In a skateboard truck, a rubber bushing presses up against an aluminium boss. This part spreads the load and keeps the bushing centred.

- Boss face: flat, about 19 mm square, cut back to 7 mm from the centre at its front edge.
- Steel pin through the middle: 9.52 mm.
- Bushing: 24.6 mm across at this end, with a 2.2 mm rounded edge. It bulges when squeezed and must not be cut.
- Thrust: about 1,300 N in a landing, moving to one side as the rider leans.
- A tilting aluminium ring comes within about 4.1 mm of the boss face, just outside the bushing.
- Wet, gritty use. Yearly need: 50,000.

The bushing is wider than the boss, so its edge needs a stiff floor and a rim. A shallow cup pressed from 1.2 mm DC01 gives both from one blank; zinc plating covers the wet use.

The underside is flat over 21.5 mm, which covers the boss face but for its corners and bridges its cut-back edge. The inside bend is 2.4 mm, close to the bushing's 2.2 mm edge, so no sharp corner digs into the rubber.

I stand the rim at 80° and trim it 3.8 mm high, just short of the tilting ring. It is about 29 mm across outside and 26.3 mm inside just below the lip's rounded edge, leaving 0.9 mm a side for the bushing to bulge. The 9.8 mm bore slips over the pin.

When the ring tilts this close, the bushing bulges by more than 0.9 mm on that side and bears on the lip. Trimming leaves the lip's inner edge sharp enough to cut the rubber, so I have that edge coined to a 0.4 mm radius afterwards. The rubber needs at least 0.3 mm, which leaves the coining 0.1 mm to vary.

CAD program (OpenSCAD, mm):

```openscad
// Large cup washer.

$fn = 96;

WASHER_T = 1.2;
WASHER_BORE = 9.8;
WASHER_BEND = 2.4;
WASHER_RIM = 1.8;  // the rim as drawn out, before trimming
LARGE_WASHER = [21.5, 80, 29, 3.8];  // flat floor, angle of the rim, trimmed diameter and height
LIP_EDGE_R = 0.4;  // inner edge of the rim, coined after trimming so that it can't cut the bushing; 0.3 at least

ARC_STEPS = 24;
eps = 0.01;

function polar(length, angle) = length * [cos(angle), sin(angle)];

function arc(centre, radius, from, to) =
    [for (i = [0:ARC_STEPS]) centre + polar(radius, from + (to - from) * i / ARC_STEPS)];

module rim_profile(floor_d, angle) {
    centre = [floor_d / 2, WASHER_BEND + WASHER_T];
    outer = arc(centre, WASHER_BEND + WASHER_T, -90, angle - 90);
    inner = arc(centre, WASHER_BEND, angle - 90, -90);
    rim = polar(WASHER_RIM, angle);

    polygon(concat(
        [[WASHER_BORE / 2, 0]],
        outer,
        [outer[ARC_STEPS] + rim,
         outer[ARC_STEPS] + rim + polar(WASHER_T, angle + 90)],
        inner,
        [[WASHER_BORE / 2, WASHER_T]]
    ));
}

// Waste outside the rounded inner edge of the rim
module lip_edge_cutter(floor_d, angle, height) {
    wall = [floor_d / 2, WASHER_BEND + WASHER_T] + polar(WASHER_BEND, angle - 90);
    edge_x = wall[0] + (height - wall[1]) / tan(angle);
    centre = [edge_x + LIP_EDGE_R * tan(angle / 2), height - LIP_EDGE_R];
    reach = LIP_EDGE_R + eps;

    polygon(concat(
        arc(centre, LIP_EDGE_R, 90, 90 + angle),
        [centre + polar(reach, 90 + angle),
         centre + polar(reach / cos(angle / 2), 90 + angle / 2),
         centre + polar(reach, 90)]
    ));
}

module cup_washer(floor_d, angle, d, height) {
    rotate_extrude()
        difference() {
            intersection() {
                rim_profile(floor_d, angle);
                square([d / 2, height]);
            }
            lip_edge_cutter(floor_d, angle, height);
        }
}

cup_washer(LARGE_WASHER[0], LARGE_WASHER[1], LARGE_WASHER[2], LARGE_WASHER[3]);
```
